- 600 a year, for the motor end of a robot joint. It holds stator, front rotor bearing and the fixed ring of a strain wave gear on one axis.
- Datum: joint axis; z = 0 is the joint's mounting face.
- End shield: Ø63, front face z = 5, spigot Ø50 x 1.5. Six M3 screws on Ø56 from 0° reach up to 9 mm past that face; two M2 on Ø56 at 30° and 210°.
- Stator: Ø50, z = 12 to 26, bonded. Its windings stand out 4 mm at each end, within Ø47.
- Bearing, Ø26 x 5, at z = 31 to 36; its outer ring slides.
- Gear ring: Ø60 x 6.5, rear face z = 38.5. Twelve M3 screws on Ø54 clamp it from the front, their tips at z = 31.9.
- Gear housing: Ø63, fits over the front of the gear ring from z = 42 and must not touch this part.
- Grease is kept in by an O-ring, 46.5 x 1, on the gear ring's rear face.
- Gear torque: up to 56 N m, when the joint's brake slips.
- The arm's skin leaves Ø64.

The gear's cam rides on the rotor, so the bearing seat and the gear ring's register must be concentric. Both are turned in one chucking from the front, the seat with a back-boring bar through the Ø23.6 opening. 6061-T6 keeps the joint light and leads the stator's heat outward.

At Ø63 the wall round the stator is 6.5 mm. That leaves 1.5 mm between the stator's bore and the rear M3 threads, which are 11 mm deep. A 1 mm shoulder at z = 26 stops the stator.

The gear's screws sit on a smaller circle. Beside the stator their holes would leave under 0.5 mm of wall, so they end at z = 30.1, where the bore has narrowed to Ø48. They still grip over 6.6 mm. Twelve of them at about 3.3 kN hold 12 × 3,300 × 0.15 × 0.027 = 160 N m by friction.

The gear ring enters a Ø60 register 3 mm deep. Behind it a recess of 0.8 mm squeezes the O-ring by a fifth, inside the screws, so that grease cannot creep out along them.

CAD program (OpenSCAD, mm):

```openscad
// Large motor housing.

$fn = 96;
eps = 0.01;

EDGE = 0.3;  // lead-in on turned corners
BOND = 0.04;  // play for retaining compound
FLOAT = 0.01;  // round the rotor bearings' outer rings, which slide in by hand
O_CORD = 1;  // face seals, inside the tie screws
O_SEAT = 0.8;

motor_d = 63;
m = 3;
tie_pcd = 54;
tie_n = 12;
tie_l = 45;
mount_pcd = 56;
mount_depth = 11;
shield_t = 5;
front_wall = 7.5;
stator_d = 50;
stack = 14;
winding = 4;
winding_z = 8;
ball_d = 26;
ball_w = 5;
spline_d = 60;
spline_w = 6.5;
cup_l = 21.4;
o_ring = 46.5;
race_w = 13;
SHIELD_SINK = 2.2;

// Heights run along the joint's axis from the mounting face toward the output
stack_z = winding_z + winding;
stack_top = stack_z + stack;
front_z = stack_top + winding + 1;  // front rotor bearing
spline_z = front_z + front_wall;
spline_top = spline_z + spline_w;
rim_z = spline_z + 3;  // end of the motor housing
cup_top = spline_top + cup_l;
race_z = cup_top + 0.5;
race_top = race_z + race_w;
tie_z = race_top - m;
o_seat_d = o_ring + 2.2 * O_CORD;

// Corners [radius, z] of a stepped outline that begins at start; each round is [diameter, the z that it reaches].
function steps(start, rounds) = [
    for (k = [0 : len(rounds) - 1])
        each [
            [rounds[k][0] / 2, k == 0 ? start : rounds[k - 1][1]],
            [rounds[k][0] / 2, rounds[k][1]]
        ]
];

// The profile to revolve about Z, with its outer corners chamfered.
module half_section(outside, inside, edge = EDGE) {
    corners = concat(outside, [for (k = [len(inside) - 1 : -1 : 0]) inside[k]]);
    n = len(corners);
    polygon([
        for (k = [0 : n - 1])
            let (
                here = corners[k],
                back = corners[(k + n - 1) % n] - here,
                ahead = corners[(k + 1) % n] - here
            )
            each (cross(ahead, back) > 0 && min(norm(back), norm(ahead)) > 2.5 * edge
                ? [here + back / norm(back) * edge, here + ahead / norm(ahead) * edge]
                : [here])
    ]);
}

// Upright round bars, evenly spaced on a bolt circle: subtracted they are holes.
module rods(pcd, count, d, start, end, first = 0) {
    for (k = [0 : count - 1])
        rotate(first + 360 * k / count)
            translate([pcd / 2, 0, start])
                cylinder(d = d, h = end - start);
}

module mount_screws() {
    rods(mount_pcd, 6, m, shield_t - eps, shield_t + mount_depth);
}

module shield_screws() {
    rods(mount_pcd, 2, 2, shield_t - eps, SHIELD_SINK + 9.5, first = 30);
}

// the tie screws clamp the circular spline too
module tie_screws() {
    rods(tie_pcd, tie_n, m, tie_z - tie_l - 1.8, spline_z + eps);
}

module housing() {
    inside = steps(shield_t, [
        [stator_d + BOND, stack_top],
        [stator_d - 2, front_z],
        [ball_d + FLOAT, front_z + ball_w],
        [ball_d - 2.4, spline_z - O_SEAT],
        [o_seat_d, spline_z],
        [spline_d, rim_z]
    ]);
    difference() {
        rotate_extrude()
            half_section(steps(shield_t, [[motor_d, rim_z]]), inside);
        mount_screws();
        shield_screws();
        tie_screws();
    }
}

housing();
```
